- Upper case of a desktop scanner: carries glass and lid, covers mains wiring.
- Datum: mid-width, front reference line, desk; x right, y rear, z up, mm.
- Base tray: x ±138.5, y 3–419.4, side flanges to z 18. Front slots 3 wide, z 8–14, at x −45, 15, 75. Rear M3 threads at x ±87, z 20. Front tabs 14 wide, up to z 29, at x −33, 27, 87, back the case's front wall. Rear plate round the mains inlet: x −134.5 to −93, up to z 47.
- Separate front plinth below z 24.
- Window: x −101 to 117, y 42–341.
- Glass: 256x322x3, top at z 72.5, on two ledges. Each is screwed up against z 69.5 at x ±132.6, four screws 92 apart about y 190.
- Lid: underside z 76.2; two sliding posts 22x7.6 at x ±64, y 415.4, feet at z 31.
- Left wall: lock knob, 8 hub, y 363.5, z 41, quarter turn; stop lug at radius 10, 30 degrees wide.
- Front left corner: button unit, seat at z 57.
- Rear: mains inlet x −112, USB x 5.
- Load: 100 N on the glass.
- 200,000 a year.

The case encloses mains parts and has many fixing points, so it is one moulding in flame-retardant ABS. The deck is 2.5 mm thick and the side walls 2.8 mm, thinning to 2.3 mm in the top band, with 1 degree of draft. In front of the window the flat seat for the glass cuts into the sloping deck and leaves only 1.2 mm at y 33.5.

The glass load must not hang on the deck. Each ledge screw has a 5.4 mm boss tied to the side wall by a 2.4 mm rib, and five ribs on each side stand on the tray's flanges. The push therefore goes down the walls into the steel.

Three toes, 5 mm high, swing into the 6 mm slots at the front, which leaves only two screws at the rear. The toes, the screw seats and the knob's opening need slides in the mould.

The lid posts get blind sockets down to z 30, with flared mouths so that they find their way in. A curved slot beside the knob's bore ends its quarter turn. The front stays open below z 24 for the plinth.

The model, in FreeCAD:

```python
"""Housing."""

import math

import FreeCAD as App
import Part
from FreeCAD import Vector

DRAFT = 1
WIDTH, LENGTH, BOW, CORNER, EDGE, WALL = 283, 423, 8, 3.6, 2, 2.5
HEM_Z, SEAM_Z, DECK_Z, BAND, STEP = 2, 24, 75.5, 7.5, 0.5  # the walls step in at the seam and at the top band
RAMP_Y, RAMP = 45, 6.5  # the deck falls toward the front from here, by this angle
AXIS_X = 8  # middle of the window and of the optics
WINDOW_W, WINDOW_Y = 218, (42, 341)  # takes A4 and Letter
GLASS_W = 256
GLASS_Y = (35, 357)
GLASS_T = 3
TAPE_T = 0.5
GLASS_Z = DECK_Z - WALL - TAPE_T
LEDGE_X = 132.6
LEDGE_Y = 190
LEDGE_Z = GLASS_Z - GLASS_T
LEDGE_SCREWS = [92 * (k - 1.5) for k in range(4)]
HOOKS_X = (-45, 15, 75)
HOOK_Z = 14
HOOK_H = 5
RIBS_Y = (40, 115, 190, 290, 400)
BACKSTOPS_X, BACKSTOP_Z = (-33, 27, 87), (25.5, 29)  # where the front wall bears on the base
PIVOT = Vector(415.4, 67, 0)
HINGES_X, HINGE_W, HINGE_T, SOCKET_Z, SILL_Z = (-64, 64), 22, 7.6, 30, 56.5  # posts that slide in blind sockets
KNUCKLE_W = 13.4
LEAF = [(-137.5, -1), (-134.5, 15.5), (-120, 25), (-96, 18), (-78.5, -6)]  # the button surround, seen from above
LIP = [(-138.5, 68), (-110, 58), (-78, 68)]  # and from the front
BUTTON_AT = (-116, 11)
GUIDE_AT, GUIDE_D = (-98.5, 12), 4.4
WELL_Z, WELL_SCREWS = 57, [(-130, 7.5), (-89.5, 4)]
KNOB_Y, KNOB_Z, KNOB_D, LOCK_TURN = 363.5, 41, 26, 90
HUB_D = 8
LUG_R = 10
STEM_D = 3.8
SHEET = 1
TRAY_X = 138.5
TRAY_Y = (3, 419.4)
SIDE_Z = 18
INLET_X = -112
INLET_Z = 26
INLET_TOP, INLET_RIBS_X = INLET_Z + 21, (INLET_X - 16, INLET_X + 16)  # the upper edge of the inlet's plate, and the housing's ribs that back it
USB_X = 5
REAR_SCREWS_X, REAR_SCREW_Z, REAR_SEAT_Y = (-87, 87), 20, 422
HALF, INNER = WIDTH / 2, WIDTH / 2 - 2.8
SLOPE = math.tan(math.radians(DRAFT))
KNOB = App.Placement(
    Vector(-HALF + (KNOB_Z - SEAM_Z) * SLOPE, KNOB_Y, KNOB_Z),
    App.Rotation(Vector(0, -1, 0), Vector(SLOPE, 0, 1), Vector(-1, 0, SLOPE), "ZXY"),
)


def ring(arcs, z, inset=0):
    """A closed wire at height z, of arcs (x, y, radius, first angle, last angle) with lines between them."""
    arcs = [Part.makeCircle(r - inset, Vector(x, y, z), Vector(0, 0, 1), a0, a1) for x, y, r, a0, a1 in arcs]
    edges = []
    for arc, following in zip(arcs, arcs[1:] + arcs[:1]):
        edges.append(arc)
        start, end = arc.Vertexes[-1].Point, following.Vertexes[0].Point
        if start.distanceToPoint(end) > 1e-6:
            edges.append(Part.makeLine(start, end))
    return Part.Wire(edges)


def drawn(arcs, z0, z1, draft=DRAFT):
    """The outline, drawn from z0 up or down to z1; it narrows on the way by the draft."""
    inset = abs(z1 - z0) * math.tan(math.radians(draft))
    return Part.makeLoft([ring(arcs, z0), ring(arcs, z1, inset)], True, True)


def block(x, y, z, draft=0, r=0):
    """A box between pairs of sizes, with upright corners of radius r, that narrows from z[0] to z[1]."""
    (x0, x1), (y0, y1) = sorted(x), sorted(y)
    if r:
        corners = [
            (x1 - r, y0 + r, r, 270, 360),
            (x1 - r, y1 - r, r, 0, 90),
            (x0 + r, y1 - r, r, 90, 180),
            (x0 + r, y0 + r, r, 180, 270),
        ]
        return drawn(corners, z[0], z[1], draft)
    inset = abs(z[1] - z[0]) * math.tan(math.radians(draft))
    ends = []
    for height, d in ((z[0], 0), (z[1], inset)):
        corners = [
            Vector(x0 + d, y0 + d, height),
            Vector(x1 - d, y0 + d, height),
            Vector(x1 - d, y1 - d, height),
            Vector(x0 + d, y1 - d, height),
        ]
        ends.append(Part.makePolygon(corners + corners[:1]))
    return Part.makeLoft(ends, True, True)


def post(at, d, z, draft=0):
    """A round boss or hole of diameter d at z[0], that narrows to z[1]."""
    height = abs(z[1] - z[0])
    start, way = Vector(at[0], at[1], z[0]), Vector(0, 0, z[1] - z[0])
    if draft:
        return Part.makeCone(d / 2, d / 2 - height * math.tan(math.radians(draft)), height, start, way)
    return Part.makeCylinder(d / 2, height, start, way)


def about(middle, size):
    return middle - size / 2, middle + size / 2


def prism(points, span, r=0):
    """An outline of (y, z) points, drawn between two distances along x."""
    corners = [Vector(span[0], y, z) for y, z in points]
    solid = Part.Face(Part.makePolygon(corners + corners[:1])).extrude(Vector(span[1] - span[0], 0, 0))
    if r:
        solid = solid.makeFillet(r, [e for e in solid.Edges if abs(e.tangentAt(e.FirstParameter).x) > 0.9])
    return solid


def outline(inset):
    """The housing's plan at the seam, with its bowed front."""
    half, r = HALF - inset, max(CORNER - inset, 1.5)
    bow_r = (half**2 + BOW**2) / (2 * BOW)
    bow_y = inset - BOW + bow_r
    # centres of the corners
    x, back = half - r, LENGTH - inset - r
    front = bow_y - math.sqrt((bow_r - r) ** 2 - x**2)
    angle = math.degrees(math.atan2(x, bow_y - front))
    return [
        (0, bow_y, bow_r, 270 - angle, 270 + angle),
        (x, front, r, 270 + angle, 360),
        (x, back, r, 0, 90),
        (-x, back, r, 90, 180),
        (-x, front, r, 180, 270 - angle),
    ]


def shell(inset, drop, edge=0):
    """The housing's body above the seam, inset from the walls and dropped from the deck."""
    top, fall = DECK_Z - drop, math.radians(RAMP)
    bend = 60 * math.tan(fall / 2)  # the deck bends into the ramp with a radius of 60

    def on_bend(angle):
        return Vector(-WIDTH, RAMP_Y + bend - 60 * math.sin(angle), top - 60 + 60 * math.cos(angle))

    line = Part.makePolygon(
        [
            on_bend(fall),
            Vector(-WIDTH, -20, top - (RAMP_Y + 20) * math.tan(fall)),
            Vector(-WIDTH, -20, 0),
            Vector(-WIDTH, LENGTH + 5, 0),
            Vector(-WIDTH, LENGTH + 5, top),
            on_bend(0),
        ]
    )
    arc = Part.Arc(on_bend(0), on_bend(fall / 2), on_bend(fall)).toShape()
    side = Part.Face(Part.Wire(line.Edges + [arc])).extrude(Vector(2 * WIDTH, 0, 0))
    body = drawn(outline(inset), SEAM_Z, DECK_Z + 1).common(side)
    if edge:
        rim = []
        for face in body.Faces:
            u0, u1, v0, v1 = face.ParameterRange
            if abs(face.normalAt((u0 + u1) / 2, (v0 + v1) / 2).z) < 0.5:
                rim += [e for e in face.Edges if e.CenterOfMass.z > DECK_Z - 10]
        body = body.makeFillet(edge, rim)
    return body


def leaf(grow, z):
    """The button surround's plan, grown all round, that narrows from z[0] to z[1]."""
    left = Part.Circle(*[Vector(x, y, 0) for x, y in (LEAF[2], LEAF[1], LEAF[0])])
    right = Part.Circle(*[Vector(x, y, 0) for x, y in (LEAF[4], LEAF[3], LEAF[2])])
    body = block((left.Center.x, LEAF[-1][0] + grow), (-15 - grow, 40), z, DRAFT)
    body = body.fuse(post(left.Center, 2 * (left.Radius + grow), z, DRAFT))
    return body.common(post(right.Center, 2 * (right.Radius + grow), z, DRAFT)).removeSplitter()


def lip(drop):
    """All that lies above the lower edge of the surround's lip."""
    start, middle, end = [Vector(x, -40, z - drop) for x, z in LIP]
    arc = Part.Arc(start, middle, end).toShape()
    line = Part.makePolygon([end, Vector(end.x, -40, 100), Vector(start.x, -40, 100), start])
    return Part.Face(Part.Wire([arc] + line.Edges)).extrude(Vector(0, 80, 0))


def well():
    """The room for the surround and its button."""
    room = drawn(outline(3.6), DECK_Z + 1, WELL_Z).fuse(lip(0.2))
    return room.common(leaf(0.3, (DECK_Z + 1, WELL_Z)))


def polar(r, angle):
    return r * math.cos(math.radians(angle)), r * math.sin(math.radians(angle))


def lock_holes():
    # The knob's bore, and the slot whose ends stop its lug
    r0, r1 = LUG_R - 1.5, LUG_R + 1.5
    a0, a1 = 180 - 15, 180 + 15 + LOCK_TURN
    middle = (a0 + a1) / 2
    outer = [Vector(*polar(r1, a), -4) for a in (a0, middle, a1)]
    inner = [Vector(*polar(r0, a), -4) for a in (a1, middle, a0)]
    slot = Part.Wire(
        [
            Part.Arc(*outer).toShape(),
            Part.makeLine(outer[-1], inner[0]),
            Part.Arc(*inner).toShape(),
            Part.makeLine(inner[-1], outer[0]),
        ]
    )
    holes = Part.Face(slot).extrude(Vector(0, 0, 8))
    holes = holes.fuse(post((0, 0), HUB_D + 0.3, (-4, 4)))
    holes.Placement = KNOB
    return holes


def top_openings():
    # The window, and for each hinge a blind socket with a flared mouth and a notch for the knuckle
    rooms = block(about(AXIS_X, WINDOW_W), WINDOW_Y, (DECK_Z + 1, DECK_Z - WALL), DRAFT, 1)
    front, back = about(PIVOT.x, HINGE_T + 0.6)
    for x in HINGES_X:
        rooms = (
            rooms.fuse(block(about(x, HINGE_W + 0.6), (front, back), (DECK_Z + 1, SOCKET_Z), 0.55))
            .fuse(block(about(x, HINGE_W + 3.6), (front - 1.5, back), (DECK_Z + 0.5, DECK_Z - 1.5), 40))
            .fuse(block(about(x, KNUCKLE_W + 1.6), (PIVOT.x, LENGTH + 2), (DECK_Z + 1, SILL_Z), DRAFT))
        )
    return rooms


def rear_notches():
    # For the mains inlet and the USB plug
    inlet = block(about(INLET_X, 33.5), (LENGTH - 5, LENGTH + 5), (0, INLET_Z + 19), DRAFT)
    return inlet.fuse(block(about(USB_X, 18), (LENGTH - 5, LENGTH + 5), (0, SEAM_Z), DRAFT))


def inlet_rib(x):
    # Its tip reaches down inside the inlet's plate, over a lead-in, and takes the push of the mains plug
    face, tip, root = TRAY_Y[1] - SHEET - 0.3, INLET_TOP - 6, INLET_TOP + 1
    rib = block(about(x, 2.2), (face - 10, LENGTH), (DECK_Z, tip), 0.55)
    notch = [(face - 3.1, tip - 1.5), (face - 0.1, tip + 1.5), (face, root), (LENGTH, root), (LENGTH, tip - 1.5)]
    return rib.cut(prism(notch, about(x, 3), 0.8))


housing = shell(0, BAND).fuse(shell(STEP, 0, EDGE)).cut(shell(HALF - INNER, WALL))

# skirt on the sides and rear; its front is a piece of its own
skirt = (
    block(about(0, WIDTH + 2 * STEP), (-10, LENGTH + STEP), (SEAM_Z, HEM_Z), DRAFT, CORNER + STEP)
    .cut(block(about(0, 2 * INNER + 0.9), (-20, LENGTH - 2.35), (HEM_Z - 1, SEAM_Z), DRAFT, 1.9))
    .cut(block(about(0, 2 * WIDTH), (-20, TRAY_Y[0] + 0.6), (HEM_Z - 1, SEAM_Z + 1), DRAFT))
)
housing = housing.fuse(skirt)
housing = housing.cut(block(about(0, GLASS_W + 3), (GLASS_Y[0] - 1.5, 60), (DECK_Z - WALL - 3, DECK_Z - WALL)))  # flat seat for the glass

# what hangs from the deck
surround = leaf(2.1, (DECK_Z, WELL_Z - 2))  # well under the surround
surround = surround.cut(block((-HALF, WELL_SCREWS[0][0] - 3.5), (-5, 30), (WELL_Z - 3, DECK_Z + 1), DRAFT))
hung = []
for x in HINGES_X:  # sockets
    hung.append(block(about(x, HINGE_W + 4.4), (PIVOT.x - HINGE_T / 2 - 2.2, LENGTH), (DECK_Z, SOCKET_Z - 2), 0.55))
for side in (-1, 1):
    for y in LEDGE_SCREWS:  # bosses for the ledges, tied to the wall
        hung.append(post((side * LEDGE_X, LEDGE_Y + y), 5.4, (DECK_Z, LEDGE_Z), DRAFT))
        hung.append(block((side * LEDGE_X, side * HALF), about(LEDGE_Y + y, 2.4), (DECK_Z, LEDGE_Z), DRAFT))
    for y in (GLASS_Y[0] - 2.5, GLASS_Y[1] + 2.5):  # stops at the glass's ends
        hung.append(block(about(side * 60, 10), about(y, 1.6), (DECK_Z, LEDGE_Z), DRAFT))
    for y in RIBS_Y:  # these stand on the base's side flanges
        hung.append(block((side * HALF, side * (TRAY_X - 1.5)), about(y, 2.2), (DECK_Z, SEAM_Z), 0.55))
for x in HOOKS_X:
    hung.append(block(about(x, 2.6), (-BOW - 2, 12.5), (DECK_Z, BACKSTOP_Z[0]), 0.55))
for x in BACKSTOPS_X:  # a push on the front wall goes through these into the base, and leaves the toes where they are
    hung.append(block(about(x, 2.6), (-BOW - 2, TRAY_Y[0] + 0.2), (DECK_Z, BACKSTOP_Z[0]), 0.55))
for x in INLET_RIBS_X:
    hung.append(inlet_rib(x))
housing = housing.fuse(surround.multiFuse(hung).common(shell(1.6, 1.2)))

for side in (-1, 1):
    for y in RIBS_Y:
        housing = housing.fuse(block((side * (INNER + 1), side * (TRAY_X - SHEET)), about(y, 1.2), (SEAM_Z, SIDE_Z), 0.55))
    for y in LEDGE_SCREWS:
        housing = housing.cut(post((side * LEDGE_X, LEDGE_Y + y), 1.75, (LEDGE_Z, DECK_Z - 1)))

for x in HOOKS_X:  # their toes swing through the base's front flange
    tip, heel, top = TRAY_Y[0] - 1.3, TRAY_Y[0] + 2.5, HOOK_Z - 0.4
    toe = [(tip, top - HOOK_H), (heel, top - HOOK_H), (heel, top), (TRAY_Y[0], top), (tip, top - 0.8)]
    housing = (
        housing.fuse(block(about(x, 1.6), (tip - 0.4, 12), (BACKSTOP_Z[0], SEAM_Z)))
        .fuse(block(about(x, 1.6), (TRAY_Y[0] + 1.8, 12), (SEAM_Z, top - HOOK_H), 0.55))
        .fuse(prism(toe, about(x, 1.3)))
    )

for x in REAR_SCREWS_X:  # seats for the rear screws
    housing = housing.fuse(block(about(x, 10), (TRAY_Y[1] - 0.45, LENGTH - 1.5), (DECK_Z - WALL, REAR_SCREW_Z - 4.5), 0.55))
    rear = Vector(x, LENGTH + 1, REAR_SCREW_Z)
    housing = housing.cut(Part.makeCylinder(3.4 / 2, 6, rear, Vector(0, -1, 0)))
    housing = housing.cut(Part.makeCylinder(7 / 2, LENGTH + 1 - REAR_SEAT_Y, rear, Vector(0, -1, 0)))

for room in (well(), top_openings(), rear_notches(), lock_holes()):
    housing = housing.cut(room)
for at, d in [(BUTTON_AT, STEM_D + 0.3), (GUIDE_AT, GUIDE_D + 0.3)] + [(at, 3.2) for at in WELL_SCREWS]:
    housing = housing.cut(post(at, d, (WELL_Z, WELL_Z - 2.5)))

# the field that shows the knob's quarter turn
ellipse = Part.Ellipse(Vector(0, 0, -1), 26, 22).toShape()
field = (
    Part.Face(Part.Wire([ellipse]))
    .extrude(Vector(0, 0, 2))
    .cut(post((0, 0), KNOB_D + 6, (-2, 2)))
    .common(Part.makeBox(30, 30, 4, Vector(0, -2, -2)))
)
field.Placement = KNOB
housing = housing.cut(field)

result = housing.removeSplitter()
Part.show(result)
```
